The alternator's shaft fan draws air through the machine and throws it outward. We need a part that shuts the fan's open side from its eye outward, so that the air cannot turn back.

It is fixed to a cast flange with a bore of 430 mm and four M6 threads, 90 degrees apart on a 452 mm circle. Take the flange's face as datum. The blades' edges turn 5 mm in front of it at 1,500 rpm, and reach from 139 to 193 mm radius. The fan is 400 mm across.

The part is brought in through a bore of 484 mm on the fan's side. After that the rotor, 316 mm in diameter, is passed through it. At a tip speed of 31 m/s the fan presses it toward the flange with at most 1.2 x 31² = 1.2 kPa. Yearly need: 300.

A flat ring does this job. It is laser-cut from 2 mm DC01 and powder-coated, so 300 a year need no tool.

- **Bore 330 mm.** The rotor passes with 7 mm all round, and the ring still covers the outer 28 mm of the blades' edges.
- **Outside 470 mm.** It rests on 20 mm of the flange, yet goes in through the 484 mm bore with 7 mm to spare all round.
- **Thickness 2 mm.** This leaves 3 mm to the blades. The ring overhangs the flange's bore by 50 mm, so 1.2 kPa bends it with 1,200 x 0.05² / 2 = 1.5 N m per metre, or about 2 MPa.
- **Four 6.6 mm holes.** The air presses the ring onto its seat, so four screws are enough. On the 452 mm circle their heads stay 20 mm outside the fan.

The model, in FreeCAD:

```python
"""Baffle."""

import FreeCAD as App
import Part
from FreeCAD import Vector
import math

CLEAR = {3: 3.4, 4: 4.5, 5: 5.5, 6: 6.6, 8: 9, 10: 11, 12: 13.5, 16: 17.5}
BAFFLE, BAFFLE_T, BAFFLE_CIRCLE = (470, 330), 2, 452
X = Vector(1, 0, 0)


def polar(r, angle):
    return r * math.cos(math.radians(angle)), r * math.sin(math.radians(angle))


def circle_of(d, count, start=0):
    return [polar(d / 2, start + 360 * k / count) for k in range(count)]


def holes(shape, d, places, way, depth):
    return shape.cut([Part.makeCylinder(d / 2, depth, p, way) for p in places])


def on_x(x, spots):
    return [Vector(x, y, z) for y, z in spots]


BAFFLE_SCREWS = circle_of(BAFFLE_CIRCLE, 4, 30)


def make_baffle():
    """Shuts the fan's open side from its eye outward, so that its air can't turn back"""
    d, bore = BAFFLE
    part = Part.makeCylinder(d / 2, BAFFLE_T, Vector(0, 0, 0), X)
    part = holes(part, bore, [Vector(0, 0, 0)], X, BAFFLE_T)
    return holes(part, CLEAR[6], on_x(0, BAFFLE_SCREWS), X, BAFFLE_T)


result = make_baffle()
Part.show(result)
```
